- Two of these hold a painted foam tank under a drone's battery box; 240 a year.
- Datum: the tank's axis, z up.
- The tank is a cylinder 126 mm across and weighs 4.9 kg full. Above it, a rubber pad lies between tank and box and should be squeezed by 0.5 mm.
- The box's floor is at z = 65.5, with M5 studs pointing down at y = ±71.
- The full tank's centre of mass lies about 77 mm ahead of the rear strap and 38 mm behind the front one. At 3 g the front strap therefore carries 96 N and the rear one 48 N. The tank must not slide or turn in flight.
- It must come off for cleaning, and the paint must not be cut.
- Foam concentrate and water drip on it.

The load is small, 48 N a leg on the front strap. What matters is grip, so a thin band that wraps the tank does better than a stiff bracket.

The band is stainless 304, 25 × 0.8 mm, which withstands foam concentrate. It is bent into a U with an inner radius of 62.8 mm, 0.2 mm less than the tank's. The straight flanks rise to the box floor and turn outward into feet that reach y = ±80. Drawing the feet up to the floor pulls the tank into its pad, and friction holds it.

Holes of 5.5 mm in the feet fit the M5 studs, so two nuts free the strap. The band's edges are rounded to 0.3 mm to spare the paint, and powder coating covers the metal.

The model, in FreeCAD:

```python
"""Vessel strap."""

import math

import FreeCAD as App
import Part
from FreeCAD import Vector

BOX_Z = (-228, -86)
VESSEL_D = 126
VESSEL_PAD = (24, 30, 3)
PAD_SQUEEZE, STRAP_R = 0.5, VESSEL_D / 2 - 0.2
VESSEL_Z = BOX_Z[0] - VESSEL_PAD[2] + PAD_SQUEEZE - VESSEL_D / 2
STRAP_W = 25
STRAP_T = 0.8
STRAP_FOOT = 80
STRAP_STUD = 71
STRAP_EDGE = 0.3  # the band is sold with round edges
CLEAR = {3: 3.4, 4: 4.5, 5: 5.5, 6: 6.6}

STRAP_LEG = BOX_Z[0] - VESSEL_Z


def make_vessel_strap():
    """A thin band about the vessel's axis, a little tight; with its feet bolted down it presses the vessel into its pad."""
    r, t = STRAP_R, STRAP_T

    def point(y, z):
        return Vector(-STRAP_W / 2, y, z)

    def line(a, b):
        return Part.LineSegment(a, b).toShape()

    def arc(a, b, c):
        return Part.Arc(a, b, c).toShape()

    # both arcs of a bend share this centre
    bend_y, bend_z = r + 2 * t, STRAP_LEG - 2 * t
    s = math.sqrt(0.5)

    def leg(k):
        """The edges of one leg and its foot, from the band's inside to its outside."""
        return [
            line(point(k * r, 0), point(k * r, bend_z)),
            arc(point(k * r, bend_z), point(k * (bend_y - 2 * t * s), bend_z + 2 * t * s), point(k * bend_y, STRAP_LEG)),
            line(point(k * bend_y, STRAP_LEG), point(k * STRAP_FOOT, STRAP_LEG)),
            line(point(k * STRAP_FOOT, STRAP_LEG), point(k * STRAP_FOOT, STRAP_LEG - t)),
            line(point(k * STRAP_FOOT, STRAP_LEG - t), point(k * bend_y, STRAP_LEG - t)),
            arc(point(k * bend_y, STRAP_LEG - t), point(k * (bend_y - t * s), bend_z + t * s), point(k * (r + t), bend_z)),
            line(point(k * (r + t), bend_z), point(k * (r + t), 0)),
        ]

    inside = arc(point(-r, 0), point(0, -r), point(r, 0))
    outside = arc(point(r + t, 0), point(0, -r - t), point(-r - t, 0))
    section = Part.Face(Part.Wire([inside] + leg(1) + [outside] + leg(-1)[::-1]))
    strap = section.extrude(Vector(STRAP_W, 0, 0))

    # the long edges of both sides, not the ends of the feet
    rims = [e for e in strap.Edges
            if abs(e.CenterOfMass.x) > STRAP_W / 2 - 0.01 and abs(e.CenterOfMass.y) < STRAP_FOOT - t]
    strap = strap.makeFillet(STRAP_EDGE, rims)

    holes = [Part.makeCylinder(CLEAR[5] / 2, t, Vector(0, k * STRAP_STUD, STRAP_LEG - t)) for k in (-1, 1)]
    return strap.cut(holes)


result = make_vessel_strap()
Part.show(result)
```
